- One of two side plates that hold the fingers of a robot's gripper to its palm.
- Datum: the middle of the palm's top edge, on the side where the plate lies.
- Palm: aluminium bar, 114 mm long and 12 mm high, with M4 threads 26 mm left and right, 6 mm down.
- Finger pivots: M6 screws 30 mm left and right, 34 mm down. A third M6 stay is central, 56 mm down. They carry 18 mm washers on one plate and nuts on the other, and bronze sleeves 9.94 mm across butt against the inner faces.
- When the fingers shut, the grip screw presses palm and pivots together with up to 3.3 kN, shared by the two plates.
- Gripped objects come up to 80 mm below the datum.
- Nothing may stand proud at the palm's screws.
- 50 a year.

Each plate is pressed lengthwise with 1.65 kN, but over only 28 mm from palm screws to pivots, so flat sheet won't buckle. I cut it by laser from 3 mm 6061-T6 and finish the screw holes in a jig. Each of the two palm screws takes 825 N. They are countersunk to 9 mm, which sinks an M4 head flush in 3 mm.

The three stays go through 6.3 mm holes. At a pivot, 825 N from the M6 screw on 6 x 3 mm is 46 MPa.

The plate is as wide as the palm, 114 mm, so the fingers' roots are covered. It ends 64 mm down, and only bulges by about 3 mm in the middle, where the lowest washer reaches 65 mm. That keeps it well clear of what the fingers hold. Small corner radii and tumbling take the sharpness off before painting.

The part in CadQuery (millimetres):

```python
"""Cheek."""

import cadquery as cq

SIDES = (1, -1)
PALM = (114, 25, 12)
CHEEK_T = 3
CHEEK_H = 64
CHEEK_SCREW_X = 26
FINGER_PIVOT = (30, -34)
CHEEK_STAY = (0, -56)

STAYS = [FINGER_PIVOT, (-FINGER_PIVOT[0], FINGER_PIVOT[1]), CHEEK_STAY]
CHEEK_HOLES = [(s * CHEEK_SCREW_X, -PALM[2] / 2) for s in SIDES]

nose = (
    cq.Workplane("XY")
    .polyline([(-12, -CHEEK_H), (0, -CHEEK_H - 4), (12, -CHEEK_H)])
    .close()
    .extrude(CHEEK_T)
    .edges("|Z and <Y")
    .fillet(12)
)

result = (
    cq.Workplane("XY")
    .center(0, -CHEEK_H / 2)
    .rect(PALM[0], CHEEK_H)
    .extrude(CHEEK_T)
    .edges("|Z and <Y")
    .fillet(2)
    .edges("|Z and >Y")
    .fillet(1)
    .union(nose)
    .faces(">Z")
    .workplane(origin=(0, 0, 0))
    .pushPoints(STAYS)
    .hole(6.3)
    .faces(">Z")
    .workplane(origin=(0, 0, 0))
    .pushPoints(CHEEK_HOLES)
    .cskHole(4.5, 9, 90)
)
```
